Two links on the outside of a toy pull its rear frame open and shut through this cross member. Measured from the toy's middle, the frame's plates reach from 11.9 to 13.9 mm on each side and have 2.3 mm holes; the links' centres run at 25.6 mm, also on 2.3 mm holes. Soft collars with 1.8 mm bores sit on it beside plates and links, the last ending at 29.7 mm. If a child leans on the stretched toy, each link pulls sideways with about 30 N. The toy may be 90 mm wide in all. It is used indoors, handled by children, and 50,000 are made a year.

The holes and collars call for a plain 2 mm rod, so the question is the steel. Each link pulls 11.7 mm out from the plate's face: 30 N × 11.7 mm is 351 N mm, and over a section modulus of 0.785 mm³ that makes about 450 MPa. Soft wire would stay bent, and a bent rod would bind in the links. Spring steel wire stays straight with room to spare.

It is cut to 60 mm, so that it ends 30 mm from the middle and only the 0.3 mm chamfer stands out of the last collar on each side. A 70 mm rod would leave 5.3 mm there. That is too long for a toy: a stiff 2 mm end that stands so far out can jab a hand or an eye, even with its edge taken off. There are no grooves or threads, because the collars grip the smooth surface anywhere along it. Both ends have a 0.3 mm chamfer, which takes off the sharp edge and opens the tight collars. Nickel plating keeps it clean in children's hands.

The model, in CadQuery:

```python
"""Link rod."""

import cadquery as cq

ROD_D = 2
ROD_CHAMFER = 0.3
LINK_ROD_L = 60  # only the chamfers stand out of the last collars
length = LINK_ROD_L

result = (
    cq.Workplane("XY")
    .circle(ROD_D / 2)
    .extrude(length / 2, both=True)
    .faces("<Z or >Z")
    .edges()
    .chamfer(ROD_CHAMFER)
)
```
